- A gear between the overload clutch and the output of a small gearbox, in the version for quick joints. 40,000 a year.
- Datum: a fixed 2 mm steel pin, with z = 0 at the top of the gear that turns below it on the same pin. The housing's boss is at z = 7.8.
- Driven by an acetal pinion: 9 teeth, module 0.5, 20°, shifted out by 0.3 module, 10.5 mm away, at z = -0.1 to 2.7. A flange of 5.55 mm radius lies under that pinion, up to z = -0.1.
- Drives an acetal output gear: 16 teeth, module 0.7, no shift, on the same axis as that pinion, at z = 2.9 to 7.7.
- Ratios: 33:9 in, 16:14 out.
- Peak torque is 0.106 N m, when the clutch slips. Greased.

The ratios and the 10.5 mm centres settle both rows: 33 teeth of module 0.5, shifted in to suit the pinion, and 14 teeth of module 0.7 without shift.

The output side carries 0.106 N m / 4.9 mm = 22 N, against 13 N on the input side. It therefore gets the coarser module and a 4.95 mm face, while the large row is 2.6 mm thick.

Plain nylon is strong enough for these teeth, and it runs on acetal at both meshes.

The large row starts at z = 0.1, clear of the gear and the flange below. It ends at z = 2.7, which leaves 0.2 mm under the output gear that overlaps it. At the top, 0.15 mm remains to the housing.

A ring-shaped recess in the underside, 0.8 mm deep, holds the gate's stub below the face, so it can't rub on what turns beneath. Both rows are formed in one mould half. The bore is 2.12 mm.

The model, in build123d:

```python
"""Fast third gear. The pin is the z axis; the brief's z = 0, the top of the gear below, lies at z = -10.6 here."""

import math
from build123d import *

LEAD_IN = 0.4
GEAR_BORE = 2.12
PIN_BOSS_Z = -2.8
FINE = 0.5
MEDIUM = 0.7
SHIFT = 0.3  # pinions are shifted out and their wheels in
SECOND_STAGE = (9, 33)
LAST_STAGE = {"slow": (8, 22), "fast": (14, 16)}
THIRD_Z = -10.5
THIRD_FACE = 2.6
THIRD_RECESS = (3, 6, 0.8)


def sin(degrees):
    return math.sin(math.radians(degrees))


def cos(degrees):
    return math.cos(math.radians(degrees))


def tan(degrees):
    return math.tan(math.radians(degrees))


def polar(radius, angle, centre=(0, 0)):
    return (centre[0] + radius * cos(angle), centre[1] + radius * sin(angle))


def polygon(corners):
    """A face through corners (x, y) or (x, y, fillet radius)."""
    face = Face(Wire.make_polygon([c[:2] for c in corners]))
    for x, y, radius in (c for c in corners if len(c) > 2):
        face = face.fillet_2d(radius, [face.vertices().sort_by_distance((x, y, 0))[0]])
    return face if face.normal_at().Z > 0 else -face


def prism(face, z0, z1, draft=0):
    """The outline lies at z0 and narrows toward z1 by the draft angle; a negative angle widens it."""
    way = math.copysign(1, z1 - z0)
    solid = Solid.extrude(Pos(0, 0, z0) * face, (0, 0, z1 - z0))
    sides = [f for f in solid.faces() if abs(f.normal_at().Z) < 0.5]
    return solid.draft(sides, Plane((0, 0, z0), z_dir=(0, 0, way)), draft) if draft else solid


def turned(profile, at=(0, 0)):
    """A profile of (radius, z) or (radius, z, fillet) revolved about z."""
    return Pos(at[0], at[1]) * Solid.revolve(Plane.XZ * polygon(profile), 360, Axis.Z)


def bore(d, z0, z1, at=(0, 0), lead=LEAD_IN, draft=0):
    """A seat, d across at its mouth z0, with a lead-in there."""
    floor = d / 2 - (abs(z1 - z0) - lead) * tan(draft)
    return turned([(0, z0), (d / 2 + lead, z0), (d / 2, z0 + math.copysign(lead, z1 - z0)), (floor, z1), (0, z1)], at)


def recess(inner, outer, depth, z):
    """A ring-shaped pocket from a gear's face at z."""
    return turned([(inner, z), (outer, z), (outer - 0.2, z + depth), (inner + 0.2, z + depth)])


def tooth_half_angle(module, teeth, shift, radius, backlash=0.08):
    """Half a tooth's angle at a radius; each gear is thinned by backlash x module."""
    base = module * teeth / 2 * cos(20)
    involute = lambda a: math.tan(a) - a
    pitch = (math.pi / 2 + 2 * shift * tan(20) - backlash) / teeth
    return math.degrees(pitch + involute(math.radians(20)) - involute(math.acos(min(base / radius, 1))))


def gear(module, teeth, shift, backlash=0.08, first=0, count=None):
    """A gear's outline with fully rounded roots and a tooth at the angle first; with count, a sector of so many teeth."""
    pitch = module * teeth / 2
    root, tip = pitch + (shift - 1.25) * module, pitch + (shift + (1 if teeth > 9 else 0.9)) * module
    start = max(root + 0.6 * module, pitch * cos(20))
    flank = [(r, tooth_half_angle(module, teeth, shift, r, backlash)) for r in (start, (start + tip) / 2, tip)]
    foot, step, edges = flank[0][1], 360 / teeth, []
    for k in range(count or teeth):
        mid = first + k * step
        edges += [Edge.make_three_point_arc(*(polar(r, mid + side * a) for r, a in flank)) for side in (-1, 1)]
        edges.append(Edge.make_line(polar(tip, mid - flank[-1][1]), polar(tip, mid + flank[-1][1])))
        if k + 1 != count:
            edges.append(Edge.make_three_point_arc(polar(start, mid + foot), polar(root, mid + step / 2), polar(start, mid + step - foot)))
    if count:
        edges += [Edge.make_line((0, 0), polar(start, a)) for a in (first - foot, first + (count - 1) * step + foot)]
    face = Face(Wire(edges))
    return face if face.normal_at().Z > 0 else -face


speed = "fast"

teeth, top = LAST_STAGE[speed][0], PIN_BOSS_Z - 0.15
with BuildPart() as third:
    add(prism(gear(FINE, SECOND_STAGE[1], -SHIFT), THIRD_Z, THIRD_Z + THIRD_FACE))
    add(prism(gear(MEDIUM, teeth, SHIFT if speed == "slow" else 0), THIRD_Z + THIRD_FACE, top))
    add(recess(*THIRD_RECESS, THIRD_Z), mode=Mode.SUBTRACT)
    add(bore(GEAR_BORE, THIRD_Z, top, lead=0.3), mode=Mode.SUBTRACT)

result = third.part
```
